We need 300 caps a year to close the bottom of a turret tool's holder and keep its wheel in. Measure heights from the cap's lower face, x along the axle.

The axle lies at 8.5. There the cap meets the holder's 44 mm nose, which rises to a shoulder at 10. The wheel is 31.4 mm across and, with its washers, needs 21.2 mm along x; it must stand out below. Two bearing cups, 12 mm across, lie from x 9.9 to 17.9 on each side, half in the cap. The axle turns in them, 8 mm thick and 8.8 mm over its snap rings, and ends at x ±19.7. Four M3 socket screws, heads 5.5 mm, enter the holder at x ±15, y ±10. A 2 mm spring pin stands 3 mm down from the nose at 13.2, −14.8.

The holder is 47.8 mm across and fits its turret bore closely; the cap must not. The turret key, 6.35 mm wide at +x, stands 4 mm in. Rolling pushes the wheel away from the cap, which clamps the cups and backs part of each washer against 1 kN along x.

Since the rolling force goes into the holder, this piece needs accuracy more than strength. It is 42CrMo4, turned and milled soft, hardened to 50 HRC, then ground on rim, faces, recess and seats.

A 44.02 mm recess centres it on the nose with 0.02 mm of play. Its skirt stops at 9.9, 0.1 mm short of the shoulder, so the cap seats at the axle's height and closes the cups properly. The half seats are 11.98 mm across and leave 2.5 mm of steel under each cup.

The rim is 47.7 mm and the keyway 6.6 mm wide, both looser than the holder's, so the cap never touches bore or key first. The window is 21.2 by 36 mm with 3 mm corners that a cutter can mill. Counterbores 3.5 mm deep sink the screw heads. The pin's hole is off centre and lets the cap go on one way only. There is a second notch at 90 degrees to the keyway.

The part in CadQuery (millimetres):

```python
"""Wheel cap."""

import cadquery as cq

WHEEL_W = 19
BEARING_L = 8
CUP_GAP = 0.4  # between wheel and cup, so that a worn washer puts no thrust on the cup
WASHER_T = 1
END_PLAY = 0.2
CAP_T, EDGE, SEAM = 10, 0.2, 0.1
NOSE_D = 44
NOSE_PLAY = 0.02
SEAT_D = 11.98
MOUTH_D = 11  # the cross bore outside the seats; its step is the cups' shoulder
ROOT_R = 0.5  # at the roots of the keyway and the notch, against cracks
POCKET_W, POCKET_R = WHEEL_W + 2 * WASHER_T + END_PLAY, 3
SCREW_CLEAR, CBORE_D, CBORE_DEPTH = 3.4, 6.5, 3.5
SCREW_X = 30
CAP_SCREW_Y = 20
PIN_ROOM = 1
DOWEL_OUT = 3
DOWEL_AT, DOWEL_FREE = (13.2, -14.8), 2.5  # it lets the cap go on one way only
GUIDE_D = 47.8  # slides in the thick turret B station's bore, which is 0.02 to 0.05 larger
CAP_RELIEF = 0.1  # the cap's rim is smaller and its keyway wider, so that only the guide fits the turret
UPPER_AXLE_Z, WINDOW_L = 8.5, 36
KEYWAY_W, KEYWAY_DEPTH, KEYWAY_Z = 6.4, 4.4, 55  # for a 1/4 inch turret key that stands 4 in at most
CAP_NOTCH_ANGLE = 90  # the notch ends with the cap, so the holder goes into the turret one way only
FLARE_W = 8.5
FLARE_L = 2.5
CUP_AT = WHEEL_W / 2 + CUP_GAP
SEAT_L = 2 * (CUP_AT + BEARING_L)
CAP_D = GUIDE_D - CAP_RELIEF
KEYWAY_FLOOR = GUIDE_D / 2 - KEYWAY_DEPTH
UPPER_JOINT = (0, 0, UPPER_AXLE_Z)


def cap_rooms():
    """What the cap loses, from the joint: the recess for the nose, half seats and dowel hole."""
    nose = cq.Workplane("XY").circle((NOSE_D + NOSE_PLAY) / 2).extrude(CAP_T)
    seats = cq.Workplane("YZ").circle(SEAT_D / 2).extrude(SEAT_L / 2, both=True)
    bore = cq.Workplane("YZ").circle(MOUTH_D / 2).extrude(NOSE_D, both=True)
    dowel = cq.Workplane("XY").moveTo(*DOWEL_AT).circle(DOWEL_FREE / 2).extrude(-(DOWEL_OUT + PIN_ROOM))
    return nose.union(seats).union(bore).union(dowel)


def keyway(width):
    """The keyway's room; its mouth is flared, and runs out past the cap's face."""
    mouth = FLARE_W - width / 2
    return (
        cq.Workplane("YZ")
        .workplane(offset=KEYWAY_FLOOR)
        .moveTo(-mouth, -FLARE_L)
        .lineTo(mouth, -FLARE_L)
        .lineTo(width / 2, FLARE_L)
        .lineTo(width / 2, KEYWAY_Z)
        .threePointArc((0, KEYWAY_Z + width / 2), (-width / 2, KEYWAY_Z))
        .lineTo(-width / 2, FLARE_L)
        .close()
        .extrude(KEYWAY_DEPTH + 1)
        .faces("<X")
        .edges()
        .fillet(ROOT_R)
    )


rooms, slot, skirt = cap_rooms().translate(UPPER_JOINT), keyway(KEYWAY_W + 2 * CAP_RELIEF), CAP_T - SEAM
pocket = cq.Workplane("XY").rect(POCKET_W, WINDOW_L).extrude(CAP_T).edges("|Z").fillet(POCKET_R)

cap = (
    cq.Workplane("XY")
    .circle(CAP_D / 2)
    .extrude(skirt)
    .faces("|Z")
    .edges()
    .chamfer(EDGE)
    .cut(pocket)
    .faces("<Z")
    .workplane(origin=(0, 0, 0))
    .rarray(SCREW_X, CAP_SCREW_Y, 2, 2)
    .cboreHole(SCREW_CLEAR, CBORE_D, CBORE_DEPTH)
    .cut(rooms)
    .cut(slot)
    .cut(slot.rotate((0, 0, 0), (0, 0, 1), CAP_NOTCH_ANGLE))
)

result = cap
```
